I need the push button in the white dome of a desk phone stand. Heights count down from the dome's flat top, on the button's own axis.

The dome has a 7.0 mm hole in the middle of a shallow dish 0.5 mm deep. Round the hole, the dome's inside offers a flat seat 9.2 mm across at −3.0. The switch's plunger, 2 mm across, has its top at −7.5, needs 3.4 N and moves 0.25 mm. The heights of seat, board and switch can add up to 0.3 mm of error.

The stand travels by post, so a flat lid lying on the dome mustn't switch it on. People may lean on the button with 20 N. It mustn't fall out when the stand is upside down. The yearly number is 60,000.

A lid can press the button only as far as it stands proud. Its top is therefore 0.2 mm below the dome, and the dish lets a fingertip push further. With the full 0.3 mm of error it stands 0.1 mm proud, less than the switch's 0.25 mm. A top 0.1 mm above the dome could stand 0.4 mm proud, and a lid would then push the switch through its whole 0.25 mm and turn the stand on; it would miss this need by 0.15 mm. The lid still has to be tried on parts at their limits. So has a fingertip: with the error the other way the top lies 0.5 mm below the dome, and the finger must push it to 0.75 mm, about 0.4 mm below the hole's edge.

It is moulded in white ABS to match the dome. The head is 6.6 mm across, 0.2 mm clear of the hole all round, with a slightly hollow top and a rounded edge. A flange 8.6 mm across and 1 mm thick sits under the seat and keeps the button in. It rests 0.3 mm below the seat, so errors in height can't hold the switch down.

A central stem, 2 mm across at its tip, stands on the plunger. At 20 N it sees 20 / 3.1 = 6.4 MPa, which ABS bears easily. The head is hollow round the stem, with a top 1.2 to 1.4 mm thick, so that it isn't one thick lump. The stem's root is still 2.2 mm across and can draw a slight sink into the middle of the visible face. The top is hollow there anyway, but look for it on the first mouldings.

The part in CadQuery (millimetres):

```python
"""Power button. It stands on the switch; its origin is in the top of the flange that keeps it in the shell."""

import cadquery as cq

WALL = 1.4
RIB = 1  # thickness of the flange
TOP_Z = 71.5
BUTTON_D = 6.6
BUTTON_SEAT_Z = 68.5
KEY_PLAY = 0.3
SWITCH_H = 1.5
PLUNGER_D = 2
BOARD_T = 1.2
KEY_BOARD_Z = 61.3
KEY_TOP = KEY_BOARD_Z + BOARD_T

flange_z = BUTTON_SEAT_Z - KEY_PLAY
# The top lies 0.2 mm below the dome, so that a flat lid can't work the switch
r, top, stem = BUTTON_D / 2, TOP_Z - 0.2 - flange_z, KEY_TOP + SWITCH_H - flange_z
button = (
    cq.Workplane("XZ")
    .polyline([(0, top - 0.3), (r - 1, top), (r - 0.05, top), (r, 0), (r + 1, 0), (r + 1, -RIB), (r - 0.9, -RIB), (r - 1, top - WALL),
               (1.1, top - WALL), (PLUNGER_D / 2, stem), (0, stem)])
    .close()
    .revolve(360, (0, 0), (0, 1))
    .faces(">Z")
    .edges(cq.selectors.RadiusNthSelector(-1))
    .fillet(0.4)
)

result = button
```
